When a server is drawn right out, its slide must lock by itself and stay locked until a finger frees it.

The lock is riveted under the inner member's web with two 3 mm rivets, 9 mm apart. Lengths run rearward from the front rivet, depths from the web's underside.

- The middle member has two fins, 1 mm thick, 3.6 mm either side of the middle. Their tops are 1.4 mm deep. At the end of the stroke their front edges stand 62 mm from the rivet.
- The fins pass under the lock on the way out and must not jam it.
- The floor is 3.9 mm deep. At the end of the stroke a plastic guide covers it from 41 to 53 mm, its top 2.85 mm deep.
- Pushing the server back may put 200 N on one lock.
- A finger can reach only the first 41 mm, from below, and should need at most 30 N.

Make 200,000 a year for dry indoor air.

A leaf spring does this in one piece: the fins lift it as they pass, and it drops in front of them. I stamp it from 0.8 mm hard 301 stainless, 10 mm wide so that it spans both fins.

It lies flat at the rivets, bends 13 mm back and slopes down to a tip at 61.2 mm. That is 0.8 mm short of the fins at full stroke, so it drops just before the end. Lying flat, it fits in the 1.4 mm above the fins.

The tip's underside is 2.7 mm deep, so its whole 0.8 mm thickness butts on the fins. As it slopes down, a push drives it deeper, at 200 N until it rests on the guide. Even with the tip right down on the floor, 1.2 mm lower, that would put at most 200 × 3.1 = 620 N·mm on the leaf. It is weakest at the rear rivet's hole, where 6.9 mm of width is left: 0.74 mm³, so 840 MPa. Full-hard strip, which yields at about 965 MPa, takes that.

To free it, the tip must rise 1.3 mm. Pressed 20 mm behind the bend, that takes about 13 N.

The part in FreeCAD (millimetres):

```python
"""Lock leaf.

y runs rearward, with the front rivet at 503; z runs toward the web, whose underside is at 7.7; the floor is at 3.8.
"""

import math

import FreeCAD as App
import Part
from FreeCAD import Vector

MEMBER = 1.0
LATCH = 0.8
LEAF_BEND = 5
THICK = 8.7
INNER_STROKE = 476
RIVET = 3
LOCK_RIVETS = (503, 512)

FRONT_FINS = 89
UNDER = THICK - MEMBER  # the inner web's inside
LOCK_TIP = FRONT_FINS + INNER_STROKE - 0.8
LOCK_LEAF = [(498, UNDER - LATCH / 2, 0), (516, UNDER - LATCH / 2, LEAF_BEND), (LOCK_TIP, 5.4, 0)]
LOCK_PLAN = [(5, LOCK_LEAF[0][0], 1.5), (5, LOCK_TIP, 0.5)]

t = LATCH
(y0, z0, _), (y1, z1, bend), (y2, z2, _) = LOCK_LEAF
slope = math.atan2(z1 - z2, y2 - y1)

# the bend's centre, below the leaf
bend_y = y1 - (bend + t / 2) * math.tan(slope / 2)
bend_z = z1 - (bend + t / 2)

# half the thickness, square to the leaf at its tip
ey, ez = t / 2 * math.sin(slope), t / 2 * math.cos(slope)


def side(y, z):
    return Vector(-10, y, z)


def on_bend(radius, angle):
    return side(bend_y + radius * math.sin(angle), bend_z + radius * math.cos(angle))


def upright_edges(shape, y):
    return [
        e
        for e in shape.Edges
        if all(abs(v.Y - y) < 1e-6 for v in e.Vertexes)
        and abs(e.Vertexes[0].Z - e.Vertexes[-1].Z) > 1
    ]


# A side view (y, z), run across the rail.
top = [side(y0, z0 + t / 2), on_bend(bend + t, 0)]
end = [
    on_bend(bend + t, slope),
    side(y2 + ey, z2 + ez),
    side(y2 - ey, z2 - ez),
    on_bend(bend, slope),
]
bottom = [on_bend(bend, 0), side(y0, z0 - t / 2), top[0]]
outline = Part.Wire(
    [
        Part.LineSegment(top[0], top[1]).toShape(),
        Part.Arc(top[1], on_bend(bend + t, slope / 2), end[0]).toShape(),
        Part.LineSegment(end[0], end[1]).toShape(),
        Part.LineSegment(end[1], end[2]).toShape(),
        Part.LineSegment(end[2], end[3]).toShape(),
        Part.Arc(end[3], on_bend(bend, slope / 2), bottom[0]).toShape(),
        Part.LineSegment(bottom[0], bottom[1]).toShape(),
        Part.LineSegment(bottom[1], bottom[2]).toShape(),
    ]
)
leaf = Part.Face(outline).extrude(Vector(20, 0, 0))

(half_width, start, start_radius), (_, tip, tip_radius) = LOCK_PLAN
plan = Part.makeBox(2 * half_width, tip - start, 20, Vector(-half_width, start, 0))
plan = plan.makeFillet(start_radius, upright_edges(plan, start))
plan = plan.makeFillet(tip_radius, upright_edges(plan, tip))

rivet_holes = [Part.makeCylinder((RIVET + 0.1) / 2, 20, Vector(0, y, 0)) for y in LOCK_RIVETS]

result = leaf.common(plan).cut(rivet_holes)
Part.show(result)
```
